- Clamps the inner ring of a joint's output bearing against a shoulder on the output shaft, whatever the bearing's exact width.
- Datum: the bearing's front face. The inner ring spans Ø50 to Ø57.6; the fixed outer ring starts at Ø58 and must not be touched.
- The shaft carries an M49 x 0.75 thread from 0.4 to 3.3 mm in front of the datum and ends there in a flat face. A link is bolted on that face and must bear on it alone.
- A fixed Ø61 bore surrounds the space up to 1.35 mm in front of the datum; the housing's front face lies at 1.5 mm.
- Thrust up to 550 N and a tilting moment of 9.5 N m; the part turns with the shaft at 140 rpm.
- It has to be tightened from the front, before the link goes on.
- Quantity: 1,500 a year.

A threaded ring follows the bearing's width by itself, where a fixed cover would need shims. It is 3.2 mm thick, so it ends 0.1 mm under the shaft's face and the link never bears on it.

Only the first Ø55 touches the bearing. Outside that the rear face steps back by 0.3 mm, clear of the fixed outer ring, and the rim goes on to Ø60. It covers the gap between the bearing's rings and runs 0.5 mm inside the fixed bore.

Only 1.7 mm of the rim stands out of the housing, too little for spanner flats. Four Ø2.5 holes, 2 mm deep on Ø54.5, take a face spanner and don't break through. The ring goes in with thread lock, as the joint turns both ways and could work it loose.

About 2.4 mm of full thread engages. Thrust of 550 N, plus 4 x 9.5/0.049 = 776 N for the moment, over half of π x 49 x 2.4 mm² is 7 MPa in shear, so 6061-T6 is ample. I turn the ring and its thread in one chucking, so that face and thread run true, then drill and anodise it.

The part in OpenSCAD (millimetres):

```openscad
// Lock ring. It is screwed down on the bearing's inner ring, whatever its width,
// and lies just under the face that the link is bolted to.

$fn = 192;

edge = 0.3;
drill_point = 140;
barrel_l = 35;
front_t = 4.5;
step_t = 2;
bearing_proud = 0.5;
lock_d = 60;
output_proud = 1.8;
lock_thread = 49;
lock_sunk = 0.1;
skirt_d = 55;
skirt_relief = 0.3;
// for a face spanner
lock_holes = 4;
lock_hole_d = 2.5;
lock_hole_depth = 2;
lock_hole_circle = 54.5;
cap_face_z = barrel_l + front_t;
mount_z = cap_face_z + step_t;
link_z = mount_z + output_proud;
lock_z = cap_face_z + bearing_proud;
lock_t = link_z - lock_sunk - lock_z;
eps = 0.01;

// Hole with a drill point, down from z = 0; depth is that of the full diameter.
module drilled(d, depth) {
    point = d / 2 / tan(drill_point / 2);
    rotate_extrude()
        polygon([
            [0, -depth - point],
            [d / 2, -depth],
            [d / 2, eps],
            [0, eps]
        ]);
}

module lock_section() {
    polygon([
        [lock_thread / 2, 0],
        [skirt_d / 2, 0],
        [skirt_d / 2, skirt_relief],
        [lock_d / 2, skirt_relief],
        [lock_d / 2, lock_t - edge],
        [lock_d / 2 - edge, lock_t],
        [lock_thread / 2, lock_t]
    ]);
}

difference() {
    rotate_extrude() lock_section();
    for (k = [0 : lock_holes - 1])
        rotate([0, 0, k * 360 / lock_holes])
            translate([lock_hole_circle / 2, 0, lock_t])
                drilled(lock_hole_d, lock_hole_depth);
}
```
